An edge-welded bellows seals the moving stage of a UHV manipulator. This part joins its lower end to the base flange, and the probe passes through it.

Measure from the base's sealing face, z 0, and its axis. The base is 304L, with its top at z 20 and a 38.1 mm bore. Round the bore's lower end, at z 1.2, a lip 1 mm thick has been left on the vacuum side. The bellows starts at z 24. Its diaphragms are 0.13 mm 316L foil, 48 mm outside and 35.3 mm inside, and the last one is free at its outer rim. Keep the 35.3 mm passage.

Port flanges stand round the part from a radius of 27.5 mm. The bellows stretches from 90 to 140.8 mm and bends 12.7 mm sideways. Outside is 1 bar, inside 1e-10 mbar, and the unit is baked at 200 °C. Yearly need: 100.

Thin foil has to be joined to a 20 mm thick flange, so each end of this ring is shaped for its own weld. It is turned from hollow 316L bar, the same steel as the foil.

At the bellows, a disc 2 mm thick thins to a lip of 0.4 mm over its last millimetre, out to 48 mm. The lip is about three foils thick. A full 2 mm edge would draw the heat away, and the foil would burn before the edge melted.

At the base, a 42 mm shoulder stands on the top face and sets the bellows' height at z 24. The tube below it is 38.05 mm outside and runs down the bore to z 1.2, level with the base's lip. Its wall is 1.4 mm, near the lip's 1 mm, so both melt together, and the weld is made from the vacuum side. Pressure hardly matters: 0.1 MPa x 19 / 1.4 gives 1.4 MPa. The bore is 35.3 mm throughout, as in the bellows.

CAD program (OpenSCAD, mm):

```openscad
// Lower end ring, drawn upside down: z = 0 here is the bellows' end, 24 mm above the base's sealing face, and z grows down toward that face.

$fn = 96;

KNIFE_FLOOR = 1.2;
BASE_T = 20;
WELD_LIP = 1.0;
WELD_PLAY = 0.05;
TUBE_D = 38.1;
BELLOWS_D = 48;
BELLOWS_BORE = 35.3;
BELLOWS_Z = 24;
LOWER_RING_L = BELLOWS_Z - KNIFE_FLOOR;
END_RING_T = 2;
END_RING_LIP = 0.4;
END_RING_SHOULDER_D = 42;
LOWER_RING_SHOULDER = BELLOWS_Z - BASE_T;

// Tube with a shoulder for its flange, and a disc for the bellows at z = 0; the disc thins to a weld lip of three plies.
// The points are (radius, z).
module end_ring_section(length, shoulder) {
    tube_r = (TUBE_D - WELD_PLAY) / 2;
    shoulder_r = END_RING_SHOULDER_D / 2;
    lip_r = BELLOWS_D / 2;
    polygon([
        [BELLOWS_BORE / 2, 0],
        [lip_r, 0],
        [lip_r, END_RING_LIP],
        [lip_r - WELD_LIP, END_RING_LIP],
        [lip_r - WELD_LIP, END_RING_T],
        [shoulder_r, END_RING_T],
        [shoulder_r, shoulder],
        [tube_r, shoulder],
        [tube_r, length],
        [BELLOWS_BORE / 2, length]
    ]);
}

module end_ring() {
    rotate_extrude()
        end_ring_section(LOWER_RING_L, LOWER_RING_SHOULDER);
}

end_ring();
```
